- Drives the bend axis of a robot's wrist, and lets a second shaft, Ø30, turn inside it.
- Measured from its rear end, with room for 564 mm of length:
  - spur wheel, bore 50, from 0 to 28;
  - needle bearing for a Ø55 track, without inner ring, from 38 to 58;
  - lip seal for Ø55, from 221 to 229;
  - ball bearing 50 × 80 × 16, from 511 to 527, then a 10 mm spacer;
  - mitre gear, bore 50, from 537 on.
- Both gears are shrunk on, with bores of 49.97, and keyed.
- Inside each end: a needle bearing Ø37 × 16 for the inner shaft.
- Against each end face: a thrust bearing 30 × 47 × 4, which holds the inner shaft lengthwise.
- Torque 127 Nm lasting, 334 Nm peak, reversing; about 940 rpm.
- Yearly need: 150.

Drawn tube is the natural start, since a 564 mm bore would be slow to drill. The material is 42CrMo4, because needles and seal run directly on the surface, which is induction-hardened there and ground.

The body is Ø55 from 28 to 511 mm. Its steps stop the spur wheel at one end and the ball bearing at the other. The end seats are Ø50.016. The bore is 32 mm, 1 mm clear of the inner shaft all round, and opens to Ø37 for 17 mm at each end for the needles.

The thin place is the keyway over a needle seat. I use the low key form, 4 mm deep in the shaft, and still only 2.5 mm of wall remains. Treated as a tube of that wall throughout, 334 Nm gives about 58 MPa, which the steel takes. A key of normal height would cut deeper, so I don't use one.

The keys could not carry the torque alone: 334 Nm is 13.4 kN at the seat, and a flank 8 mm long and 3 mm high would see over 550 MPa. The shrink fit carries it. With 0.046 mm of interference the mitre gear, the weaker of the two, is gripped at about 35 MPa, which at a friction of 0.12 holds about 370 Nm. That is little over the peak, so both seats must be free of grease when the gears go on.

The same grip squeezes the needle seats, which lie under the gears: on a tube of 50 by 37 mm it closes the bore by about 0.03 mm, and a needle bearing may have only 0.02 mm of play. As drawn, the needle seats therefore end up too tight. Both must be bored 0.03 mm wider than drawn, so that the gears bring them to size.

The model, in build123d:

```python
"""Outer wrist shaft."""

from collections import namedtuple
from build123d import *

FOREARM = 1250
FRONT = (1, 0, 0)
UP = (0, 0, 1)
LEAD = 1  # lead-in chamfer
PRESS = 0.016  # a pressed shaft over its nominal size
KEYS = {25: (8, 7, 4, 3.3), 38: (10, 8, 5, 3.3), 45: (14, 6, 4, 2.1), 50: (14, 6, 4, 2.1), 85: (22, 9, 5.5, 3.6), 170: (22, 9, 5.5, 3.6)}  # width, height, depth in shaft, in hub: DIN 6885, from 45 up its low form; the hollow 170 takes the key of the 85
BACKLASH = 0.06
Gear = namedtuple("Gear", "teeth width bore backlash", defaults=(BACKLASH,))
A5_WHEEL = Gear(91, 28, 50)
Bevel = namedtuple("Bevel", "module teeth face bore hub end recess_d recess_to")
LARGE_BEVEL, SMALL_BEVEL = Bevel(5, 24, 20, 50, 76, 94, 58, 64), Bevel(4, 18, 13, 25, 48, 60, 0, 0)
GEAR_PLANE, SPACER = {6: 584, 5: 619, 4: 657}, 4  # x of each gear's rear face from the robot's elbow axis, by the axis it drives; SPACER is here the thrust bearing's thickness
SHAFT_D, SHAFT_BODY_D, OUTER_SHAFT_D, OUTER_BODY_D, OUTER_SHAFT_BORE = 25, 30, 50, 55, 32  # gears and bearings stop on the step from end to body
B6010 = (50, 80, 16)
INNER_NEEDLES = (SHAFT_BODY_D, 37, 16)
THRUST_NEEDLES = (SHAFT_BODY_D, 47, SPACER)
KEY_LONG = 22


def stand(at, up, x=None):
    """A place whose z is up."""
    return Plane(origin=at, x_dir=x, z_dir=up).location


def racetrack(span, r):
    with BuildSketch() as track:
        SlotCenterToCenter(span, 2 * r)
    return track.sketch.face()


Turned = namedtuple("Turned", "outside inside threads", defaults=((), ()))


def plain(d, z0, z1, lead=LEAD):
    """A diameter from z0 to z1 with both ends chamfered; a negative lead opens a bore."""
    return [(d / 2 - lead, z0), (d / 2, z0 + abs(lead)), (d / 2, z1 - abs(lead)), (d / 2 - lead, z1)]


def turned(shape, *cuts):
    inside = list(shape.inside) or [(0, shape.outside[0][1]), (0, shape.outside[-1][1])]
    with BuildPart() as piece:
        with BuildSketch(Plane.XZ):
            Polygon(*shape.outside, *inside[::-1], align=None)
        revolve(axis=Axis.Z)
        if cuts:
            add(list(cuts), mode=Mode.SUBTRACT)
    return piece.part


def key_shape(shaft_d, long=KEY_LONG):
    """A round-ended DIN 6885 key as it lies in its shaft, on x, about z = 0."""
    wide, high, deep, _ = KEYS[shaft_d]
    return stand((shaft_d / 2 - deep, 0, 0), FRONT, UP) * Solid.extrude(racetrack(long - wide, wide / 2), Vector(0, 0, high))


def keyways(shaft_d, places, longs=(KEY_LONG, KEY_LONG)):
    return [Pos(0, 0, z) * key_shape(shaft_d, long) for z, long in zip(places, longs)]


def stepped(long, z0, z1, d=SHAFT_D, body_d=SHAFT_BODY_D):
    """The outside of a shaft with two ends at press size and a body from z0 to z1, whose chamfers lead it into seals and needles."""
    ends = plain(d + PRESS, 0, long)
    return [*ends[:2], (ends[1][0], z0), *plain(body_d, z0, z1, LEAD / 2), (ends[1][0], z1), *ends[2:]]


def seat_mouth(d, z, way):
    """The lead-in of a bore that opens at z and runs on that way."""
    return [(d / 2 + LEAD / 2, z), (d / 2, z + way * LEAD / 2)][::way]


def seat_floor(d, through_d, z, way):
    return [(d / 2, z), (through_d / 2, z)][::way]


THRUST_RING = (SHAFT_BODY_D + 0.1, THRUST_NEEDLES[1], 3)
OUTER_LONG = FOREARM - SMALL_BEVEL.end - THRUST_RING[2] - SPACER - GEAR_PLANE[5]
WIDE_SPACER = 10
OUTER_BEARING_X = FOREARM - LARGE_BEVEL.end - WIDE_SPACER - B6010[2]
OUTER_BODY, NEEDLE_D, NEEDLE_LONG = (A5_WHEEL.width, OUTER_BEARING_X - GEAR_PLANE[5]), *INNER_NEEDLES[1:]
OUTER_SHAFT = Turned(stepped(OUTER_LONG, *OUTER_BODY, OUTER_SHAFT_D, OUTER_BODY_D),
                     [*seat_mouth(NEEDLE_D, 0, 1), *seat_floor(NEEDLE_D, OUTER_SHAFT_BORE, NEEDLE_LONG + 1, 1), *seat_floor(NEEDLE_D, OUTER_SHAFT_BORE, OUTER_LONG - NEEDLE_LONG - 1, -1), *seat_mouth(NEEDLE_D, OUTER_LONG, -1)])
OUTER_KEYS = (A5_WHEEL.width / 2, OUTER_LONG - 15)

result = turned(OUTER_SHAFT, *keyways(OUTER_SHAFT_D, OUTER_KEYS))
```
